- What it does: closes the top of a pipette's thumb button, hides the screw inside, and takes the thumb.
- Datum: the button's upper rim, on its axis.
- Button: acetal, 19.7 mm across. Its mouth is 16.4 mm wide, with a groove 17.2 mm wide from 1.5 to 2.0 mm below the rim. Below that the mouth narrows to 15.8 mm at 3.3 mm.
- Thumb load 35 N, straight down, thousands of times a day.
- It must stay on in use, yet come off with a blade when the handle is repaired.
- Wiped with warm water or isopropanol.
- 20,000 a year.

A snap fit lets the cap come off again, which glue wouldn't. I mould it in acetal, which keeps its spring.

The thumb's load should not go through the snap. So the crown is as wide as the button, 19.7 mm, and its edge sits on the button's rim. The top is a shallow dome, 3.8 mm high and about 1.6 mm thick.

A skirt reaches 2.6 mm into the mouth with 0.05 mm of room a side. A barb all the way round would have to stretch the button's whole rim. Two short barbs, 20° each and opposite one another, only bend it oval. They stand about 0.33 mm over the mouth's radius and sit in the groove. Below them the skirt tapers, which leads them in. Two jaws in the mould form the barbs.

CAD program (CadQuery, mm):

```python
"""Button cap."""

import math

import cadquery as cq

BUTTON_D = 19.7
CAP_H = 3.8
CAP_SEAT_R, CAP_BEAD, CAP_BARB_ARC = 8.2, 0.4, 20


def turned(points, arc=360, middle=0):
    """A profile of (radius, z) turned about z."""
    solid = cq.Workplane("XZ").polyline(points).close().revolve(arc, (0, 0, 0), (0, 1, 0))
    return solid.rotate((0, 0, 0), (0, 0, 1), middle - arc / 2 if arc < 360 else middle)


def dome_middle(top, radius, drop):
    """The point at half radius on an arc that leaves the axis level at top and falls by drop."""
    r = (radius**2 + drop**2) / (2 * drop)
    return radius / 2, top - r + math.sqrt(r**2 - (radius / 2) ** 2)


head, seat, barb = BUTTON_D / 2, CAP_SEAT_R - 0.05, CAP_SEAT_R + CAP_BEAD - 0.07
cap = (
    cq.Workplane("XZ")
    .moveTo(0, CAP_H)
    .threePointArc(dome_middle(CAP_H, head - 0.1, 1.3), (head - 0.1, CAP_H - 1.3))  # crown
    .lineTo(head, 0)
    .lineTo(seat, 0)
    .lineTo(seat, -1.3)
    .lineTo(seat - 0.1, -2.6)
    .lineTo(seat - 1.1, -2.6)
    .lineTo(seat - 1.2, CAP_H - 2.3)
    .threePointArc(dome_middle(CAP_H - 1.6, seat - 1.2, 0.7), (0, CAP_H - 1.6))  # under
    .close()
    .revolve(360, (0, 0, 0), (0, 1, 0))
)
# the rim of the crown
cap = cap.edges(cq.selectors.BoxSelector((-1, -1, CAP_H - 1.4), (1, 1, CAP_H - 1.2))).fillet(1)

for side in (-1, 1):  # two short barbs, over which the button's rim bends oval
    cap = cap.union(turned([(seat - 0.5, -1.3), (seat, -1.3), (barb, -1.75), (barb, -1.9), (seat - 0.1, -2.6), (seat - 0.5, -2.6)], CAP_BARB_ARC, side * 90))

result = cap
```
